- Rear half of the lifting handle of a pool robot.
- Datum: middle of the grip, on the joint with the front half; x across, y up the legs, z forward. The legs rake 40° from vertical.
- Front half: 2.8 mm dowels, 4 mm long, at x ±24, y 1; bosses for 3.5 × 13 screws at x ±86, y 1.5.
- Shell: seats at y −66, where 4.8 mm screws enter 16 mm upward at x ±131, z −11; the front half has its own at z 11. Trim on the shell lies 2.6 mm proud of it.
- Rubber corner pads: roots reach to z −6, with 3.2 mm holes at (±110, −1) and (±124, −11). They must not pull out.
- The whole handle takes 250 N, straight up.
- Wet hands, sun, pool water.
- Quantity: 30,000 a year.

A solid grip would sink and take minutes to cool, so the handle is split lengthwise and this half is a 2.6 mm shell. At the grip it is 28 mm high and 17 mm deep; the legs widen toward the feet to spread the load.

Counting the halves as separate channels, 250 N over a hand's width gives about 16 MPa in the bar. ASA carries that and lasts in the sun.

Each leg has a boss, about 10 mm across, on a web, with a hole 21.5 mm deep for the shell's screw. Tipped by the raked pull, it sees up to 250 × 0.64 × 68 / 22 / 2 + 48 = about 300 N.

Two holes take the front half's dowels, and two screws from the rear, on 2.4 mm seats, draw the joint shut. Pins of 3.2 mm stand in the pads' holes, with shoulders at z −6, so the rubber is trapped when the halves close.

The model, in build123d:

```python
"""Handle rear."""

import math
from functools import cache
from build123d import *

DRAFT = 1
SHELL_ROWS = [(-225, 85, 3, 12, 0, 0), (-223, 125, 3, 12, 1, 0), (-221, 163, 3, 14, 4, 0), (-182, 203, 3, 17, 8, 0), (-131, 240, 6, 22, 10, 0), (-68, 271, 11, 27, 11, 0), (0, 280, 19, 32, 13, 0),
              (74, 272, 30, 33, 13, 3), (138, 248, 36, 31, 6, 13), (183, 207, 23, 24, 2, 14), (218, 166, 5, 15, 1, 4), (221, 125, 3, 12, 1, 0), (223, 85, 3, 12, 0, 0)]
SHELL_HALF, SHELL_HUB_Z = 215, 100
HANDLE_Y, HANDLE_Z, HANDLE_RAKE = 168, 277, 40
HANDLE_ROWS = [(110, -115, 166, -115, 44), (111, -70, 154, -70, 33), (111, -35, 143, -28, 22), (108, -14, 136, 15, 17), (85, -12, 92, 15, 17), (42, -12, 45, 16, 17), (0, -12, 0, 16, 17)]
HANDLE_SCREW_X, HANDLE_SCREW_Z, HANDLE_SEAT = 131, 11, -66
BUMPER_PINS, HANDLE_DOWELS = [(110, -1), (124, -11)], [(-24, 1), (24, 1)]
BAR_SCREWS, BAR_SEAT = [(-86, 1.5), (86, 1.5)], 2.4  # join the halves, from the rear
HANDLE_VENTS, HANDLE_VENT_DEPTH = [(x - 3, x + 3, 8, 40) for x in (-42, 42)], 2.5
LOW = (Align.CENTER, Align.CENTER, Align.MIN)
ADD, CUT, KEEP = Mode.ADD, Mode.SUBTRACT, Mode.INTERSECT
SIDES = (-1, 1)
ALONG = Plane.XZ  # sketches in x and z, extruded along -y


def slope(degrees):
    return math.tan(math.radians(degrees))


def pegs(spots, z0, z1, d, mode=ADD, draft=DRAFT, at=Plane.XY):
    """Round bosses or holes, d across at z0, narrowing toward z1 by the draft."""
    height = abs(z1 - z0)
    with Locations(*[at.location * Location((x, y, z0), (180 * (z1 < z0), 0, 0)) for x, y in spots]):
        if draft:
            Cone(d / 2, d / 2 - height * slope(draft), height, align=LOW, mode=mode)
        else:
            Cylinder(d / 2, height, align=LOW, mode=mode)


def raise_sketch(sketch, z0, z1, mode=ADD, draft=0, at=Plane.XY):
    """Extrudes a sketch from z0 to z1 of the plane, narrowing by the draft."""
    way = at.z_dir * math.copysign(1, z1 - z0)
    faces = [at.offset(z0).location * face for face in sketch.faces()]
    extrude([face if face.normal_at().dot(way) > 0 else -face for face in faces], amount=abs(z1 - z0), taper=draft, mode=mode)


def oblongs(spans, r=0):
    """Rectangles (x0, x1, y0, y1) with corners of radius r."""
    with BuildSketch() as plan:
        for x0, x1, y0, y1 in spans:
            with Locations(((x0 + x1) / 2, (y0 + y1) / 2)):
                if r:
                    RectangleRounded(abs(x1 - x0), abs(y1 - y0), r)
                else:
                    Rectangle(abs(x1 - x0), abs(y1 - y0))
    return plan.sketch


def blocks(spans, z0, z1, mode=ADD, draft=DRAFT, r=0, at=Plane.XY):
    """Rectangular pads, ribs or pockets, full size at z0."""
    raise_sketch(oblongs(spans, r), z0, z1, mode, draft, at)


def outline(points, r=0, grow=0):
    """A polygon with its corners rounded by r, grown outward."""
    anticlockwise = sum(a[0] * b[1] - a[1] * b[0] for a, b in zip(points, [*points[1:], points[0]])) > 0
    with BuildSketch() as plan:
        with BuildLine():
            Polyline(*(points if anticlockwise else points[::-1]), close=True)
        make_face()
        if grow:
            offset(amount=grow, kind=Kind.INTERSECTION)
        if r:
            fillet(plan.vertices(), r)
    return plan.sketch


def both(x, y):
    return [(-x, y), (x, y)]


def fair(points, steps=2):
    """Points on the cubic B-spline that the given points control."""
    p = [points[0] * 2 - points[1], *points, points[-1] * 2 - points[-2]]
    spots = [(k, j / steps) for k in range(len(points) - 1) for j in range(steps)] + [(len(points) - 2, 1)]
    return [(p[k] * (1 - t) ** 3 + p[k + 1] * (3 * t ** 3 - 6 * t * t + 4) + p[k + 2] * (1 + 3 * t * (1 + t - t * t)) + p[k + 3] * t ** 3) / 6 for k, t in spots]


def lofted(net, inset):
    """The solid under a skin that is lofted through arched sections; inset moves the skin inward, along its normal."""
    grid = list(zip(*(fair(list(column)) for column in zip(*(fair(row) for row in net)))))
    sections = []
    for i, row in enumerate(grid):
        before, after, chord = grid[max(i - 1, 0)], grid[min(i + 1, len(grid) - 1)], row[-1] - row[0]
        square = chord.cross(row[len(row) // 2] - row[0]).normalized()
        points = []
        for j, point in enumerate(row):
            ahead = after[j] - before[j] if 0 < i < len(grid) - 1 else square * square.dot(after[j] - before[j])
            ahead *= math.copysign(1, ahead.dot(square))
            points.append(point - (row[min(j + 1, len(row) - 1)] - row[max(j - 1, 0)]).cross(ahead).normalized() * -inset)
        sections.append(Wire([Edge.make_spline(points, parameters=list(range(len(points)))), Edge.make_line(points[-1], points[0])]))
    return Solid.make_loft(sections)


@cache
def shell_skin(inset=0):
    net = []
    for y, z, crown, radius, tuck, hollow in SHELL_ROWS:
        way = Vector(0, y, z - SHELL_HUB_Z)
        reach, way = way.length, way.normalized()
        edge = reach - crown
        side = lambda r, less=0: (SHELL_HALF - way.Z * r / 65 - (max(way.Z * r - 50, 0) / 40) ** 2 - less, r)
        corner = side(edge, tuck)
        top = lambda x, less=0: (x, reach - crown * (x / corner[0]) ** 2 - less)
        flat = corner[0] - radius
        half = [side(30), side((30 + edge - radius) / 2), side(edge - radius, tuck / 8), corner, top(flat, hollow), top(flat * 0.75), top(flat * 0.4)]
        net.append([Vector(x, 0, SHELL_HUB_Z) + way * r for x, r in half + [(0, reach)] + [(-x, r) for x, r in half[::-1]]])
    return lofted(net, inset)


@cache
def handle_skin(way, inset=0):
    """Half of the handle, on the side `way` of its joint, which it overlaps."""
    net = []
    for xi, yi, xo, yo, depth in HANDLE_ROWS + [(-xi, yi, -xo, yo, depth) for xi, yi, xo, yo, depth in HANDLE_ROWS[-2::-1]]:
        inner, across = Vector(xi, yi), Vector(xo - xi, yo - yi)
        lean, bend = 0.1 * depth / across.length, 6.5 / across.length
        half = [(-0.5 / across.length, -6), (lean / 4, depth / 4), (lean * 0.6, depth - 7), (lean, depth), (lean + bend, depth)]
        level = 0.6 * (way > 0) * max(across.Y, 0) / across.length ** 2  # the top of the bar lies level
        net.append([inner + across * t + Vector(0, 0, way * z) for t, z in half + [(1 - t - level * max(z - depth / 4, 0), z) for t, z in half[::-1]]])
    return lofted(net, inset)


def mirrored(points, side):
    return [(side * x, y) for x, y in points[::side]]


HANDLE_PLACE = Location((0, HANDLE_Y, HANDLE_Z), (90 - HANDLE_RAKE, 0, 0))


def bumper_outline(side, grow=0):
    """The corner of the handle, as seen from the front."""
    with BuildSketch() as plan:
        add(outline(mirrored([(104, 5), (104, 18), (130, 17), (142, -2), (142, -9), (130, -9), (124, 3)], side), grow=grow))
        for x, y, r in ((130, 17, 22), (142, -2, 10), (124, 3, 10)):
            fillet(plan.vertices().sort_by_distance((side * x, y))[0], r)
    return plan.sketch


way = -1

local = HANDLE_PLACE.inverse()
with BuildPart() as half:
    add(handle_skin(way))
    split(bisect_by=Plane.XY, keep=Keep.TOP if way > 0 else Keep.BOTTOM)
    add(local * shell_skin(-2.7), mode=CUT)
    add(handle_skin(way, 2.6), mode=CUT)
    # screw bosses on webs
    screws = both(HANDLE_SCREW_X, way * HANDLE_SCREW_Z)
    pegs(screws, -HANDLE_SEAT - 24, -HANDLE_SEAT, 10.4, at=ALONG)
    with BuildPart(mode=Mode.PRIVATE) as webs:
        blocks([(x - 1.3, x + 1.3, z, way * 45) for x, z in screws], -HANDLE_SEAT - 24, -HANDLE_SEAT - 5, at=ALONG)
        add(handle_skin(way, 1.3), mode=KEEP)
        add(local * shell_skin(-3.2), mode=CUT)
    add(webs.part)
    pegs(screws, -HANDLE_SEAT, -HANDLE_SEAT - 21.5, 4, CUT, 0.5, ALONG)
    # pins and shoulders that hold the bumpers
    pins = [spot for x, y in BUMPER_PINS for spot in both(x, y)]
    with BuildPart(mode=Mode.PRIVATE) as shoulders:
        pegs(pins, way * 22, way * 6, 5.6)
        pegs(HANDLE_DOWELS, way * 22, 0, 6.4)
        pegs(BAR_SCREWS, way * 22, 0, 8 if way > 0 else 12.4)
        add(handle_skin(way, 1.3), mode=KEEP)
    add(shoulders.part)
    pegs(pins, way * 6, way * 0.2, 3.2)
    if way > 0:  # dowels locate the halves, and two screws draw them together
        pegs(HANDLE_DOWELS, 0, -4, 2.8)
        pegs(BAR_SCREWS, 0, 12, 2.9, CUT, 0.5)
    else:
        pegs(HANDLE_DOWELS, 0, -13, 3, CUT)
        pegs(BAR_SCREWS, -22, -BAR_SEAT, 8, CUT)
        pegs(BAR_SCREWS, -BAR_SEAT, 0, 3.9, CUT, 0)
    for s in SIDES:
        raise_sketch(bumper_outline(s, 0.15), -30, 30, CUT)
    if way > 0:  # vents in the top of the bar, and dimples for the grip
        blocks(HANDLE_VENTS, 0, HANDLE_VENT_DEPTH, CUT, 0)
        pegs([(16 * k, y) for k in range(-3, 4) for y in (-4, 2)], 20, 16.1, 3, CUT, 0)

result = half.part
```
